Cover for a drone's satellite antenna and compass: one per aircraft, 20,000 a year. Heights are from its rim, and forward is +y.

It closes a round dish, 47 mm across. The dish has an upstanding lip from 42.6 to 44.6 mm diameter, 0.8 mm high, with a 3 mm gap at the front. The two are welded together at the rim. A board 42 mm across lies inside the lip with its top face level with the rim, and only the cover can hold it down. Two unevenly set pins in the dish, which stand 0.5 mm above the board, let it lie one way round only. On the board stands a 25 × 25 mm antenna, 2 mm high.

The antenna needs a clear view of the sky through the cover. The user has to see which way is forward when sticking the unit on. It sits in full sun at the aircraft's highest point and may take a 20 N knock from the side.

Radio signals must pass and the sun must not embrittle the cover, so it is ASA, 1.3 mm thick over the antenna. It is injection moulded and parted at the rim.

The crown is a shallow curve 6.3 mm high. Its inside rises to 5 mm, which leaves 3 mm of air above the middle of the antenna and just over 1.2 mm above its corners. The curve has few edges to catch a knock.

The rim does three jobs. A groove 0.9 mm deep takes the dish's lip and centres the cover. The wall inside the groove comes down on the edge of the board and holds it. A key 2.8 mm wide fills the groove at the front and fits the gap in the lip, so the cover closes in one position only.

That makes the arrow on top reliable. It is 12 mm long, stands 0.3 to 0.6 mm proud of the curved top and points forward.

The model, in CadQuery:

```python
"""GPS dome."""

import math
import cadquery as cq

ARROW, ARROW_H = [(0, 6), (-4, -6), (0, -3), (4, -6)], 0.3  # the compass is fitted with its arrow to the aircraft's nose
PUCK_D = 47
PUCK_H = 11.5
PUCK_SPLIT = 5.2
PUCK_WALL = 1.3
GPS_D = 42
PUCK_KEY_W = 3  # a gap in the dish's lip clocks the dome and its arrow


def crown_mid(top, reach, drop):
    """Middle of an arc that leaves the axis level at top and falls by drop over reach."""
    radius = (reach**2 + drop**2) / (2 * drop)
    half = math.atan2(drop, reach)
    return radius * math.sin(half), top - radius * (1 - math.cos(half))


def make_gps_dome():
    r, rebate, high = PUCK_D / 2, GPS_D / 2 + 1.4, PUCK_H - PUCK_SPLIT
    inner = GPS_D / 2 - 1.2
    dome = (
        cq.Workplane("XZ")
        .moveTo(0, high)
        .threePointArc(crown_mid(high, r - 3.5, 2.2), (r - 3.5, high - 2.2))
        .tangentArcPoint((r, 0), relative=False)
        .lineTo(rebate, 0)
        .lineTo(rebate, 0.9)
        .lineTo(GPS_D / 2 + 0.1, 0.9)
        .lineTo(GPS_D / 2 + 0.1, 0)
        .lineTo(GPS_D / 2 - 0.9, 0)
        .lineTo(inner, high - 2.2 - PUCK_WALL)
        .threePointArc(crown_mid(high - PUCK_WALL, inner, 2.2), (0, high - PUCK_WALL))
        .close()
        .revolve(360, (0, 0, 0), (0, 1, 0))
    )
    key = (
        cq.Workplane("XY")
        .center(0, GPS_D / 2 + 0.8)
        .box(PUCK_KEY_W - 0.2, 1.6, 1, centered=(True, True, False))
    )
    arrow = (
        cq.Workplane("XY")
        .workplane(offset=high + ARROW_H)
        .polyline(ARROW)
        .close()
        .extrude(-ARROW_H - PUCK_WALL / 2)
    )
    return dome.union(key).union(arrow)


result = make_gps_dome()
```
